Our measuring craft carries a light aerial mast that is taken down for repair. Design what it stands in.

The mast is 30 mm square. Datum: a point on its axis, with s measured up the axis. Its foot is at s = -145. Two M6 rivet nuts sit in its aft wall at s = -125 and 80; their heads stand 0.6 mm proud. The cable leaves through the open foot.

Two plates, 35 mm apart, are welded to the housing and will be welded to the sides of your part, from its foot up to about s = -60. Just above them it passes through a roof opening 37 mm wide.

In a 30 m/s gust the mast and what it carries push with 60 N at s = 460, from any side. Rain runs down the mast. One per craft, 25 a year.

A square tube that fits between the plates needs almost no work: 35 x 35 x 2 mm in 6063-T6, sawn to 240 mm. It passes the 37 mm roof opening with 1 mm on each side. Inside it is 31 mm, so the mast with its 0.6 mm nut heads slides in with 0.4 mm to spare.

It runs from the mast's foot to s = 95, 15 mm above the upper screw. Both M6 screws go through 6.6 mm holes in its aft face. They are 205 mm apart, so the gust pulls the upper one with only 60 x 585/205 = 171 N.

Where the plates end, the moment is 60 x 0.52 = 31 N m. The section modulus is about 2,690 mm³, which gives 12 MPa, low enough for welded 6063. The bottom stays open for the cable and for rain. The cut edges are tumbled, because the cable is drawn past them.

The part in CadQuery (millimetres):

```python
"""Mast socket. It lies along x, which is s up the mast, with z pointing aft; its axis is 0.1 mm aft of the mast's."""

import cadquery as cq

WALL, TUBE_R = 2, 2  # wall and corner of all rectangular tube
CLEAR = {3: 3.4, 4: 4.5, 5: 5.5, 6: 6.6, 8: 9, 12: 13}
MAST_S = (-145, 745)
SOCKET, SOCKET_TOP, MAST_BOLT_S = 35, 95, (-125, 80)

length = SOCKET_TOP - MAST_S[0]

tube = (
    cq.Workplane("YZ", origin=(MAST_S[0], 0, 0))
    .rect(SOCKET, SOCKET)
    .extrude(length)
    .edges("|X")
    .fillet(TUBE_R)
)
bore = (
    cq.Workplane("YZ", origin=(MAST_S[0], 0, 0))
    .rect(SOCKET - 2 * WALL, SOCKET - 2 * WALL)
    .extrude(length)
)

# a drilled hole goes through one wall of the tube
holes = (
    cq.Workplane("XY", origin=(0, 0, SOCKET / 2))
    .pushPoints([(s, 0) for s in MAST_BOLT_S])
    .circle(CLEAR[6] / 2)
    .extrude(-(WALL + CLEAR[6] / 2))
)

result = tube.cut(bore).cut(holes)
```
